A rubber lip seal in a ball bearing needs a stiff backing that fixes it permanently in the outer ring and closes most of the gap. That backing is your part; 100,000 a year.

Datum: the outer ring's shoulder, a step from 67.6 to 70 mm diameter that the part rests on. Just outside it, the ring has a round-bottomed groove, 72 mm across and 1.6 mm wide, starting at the shoulder. The part must pass the 70 mm mouth to get there.

The rubber lip is cured onto the part's inner edge and outer face, out to 62 mm diameter, and reaches in to a 53 mm shaft land. The mould must grip bare metal outside the rubber. A ball cage turns 0.85 mm below the datum. A spinning skirt, 67.8 to 68.8 mm across, comes down to 1.1 mm above it.

Grease at up to 2 bar pushes outward, about 330 N over the whole seal.

The part has to be smaller than the 70 mm mouth on the way in and larger once it's home. So it is blanked and cupped from soft DC01 sheet to 69.8 mm, and its rim is rolled out into the 72 mm groove at assembly. The drawn shape is the rolled one: a flat web with a half-round rim that fills the groove and holds against the 330 N.

At 0.5 mm thick, the sheet rolls easily and leaves 0.6 mm under the spinning skirt. The flat web lies on the shoulder, which keeps it 0.85 mm from the cage.

The bore is 58 mm, 2.5 mm a side clear of the 53 mm land, so the rubber has room to flex. Beyond the rubber's edge at 62 mm, about 4 mm of web stays bare, and the mould clamps the flat part of it before the rim is rolled. The steel is cleaned and coated with bonding agent where the rubber goes.

The model, in OpenSCAD:

```openscad
// Seal carrier. As crimped: its rim is rolled out into the outer ring's groove,
// which it fills; z = 0 lies on the ring's shoulder.

$fn = 192;

SEAL_GROOVE_D = 72;
SEAL_W = 1.6;
CARRIER_T = 0.5;
CARRIER_ID = 58;

curl = SEAL_W / 2;
centre = SEAL_GROOVE_D / 2 - curl;

// Points of an arc about the curl's centre, from angle a to angle b
function arc(r, a, b, n = 32) =
    [for (i = [0 : n])
        let (t = a + (b - a) * i / n)
        [centre + r * cos(t), curl + r * sin(t)]];

module carrier() {
    rotate_extrude()
        polygon(concat(
            [[CARRIER_ID / 2, CARRIER_T], [CARRIER_ID / 2, 0]],
            arc(curl, -90, 90),
            arc(curl - CARRIER_T, 90, -90)
        ));
}

carrier();
```
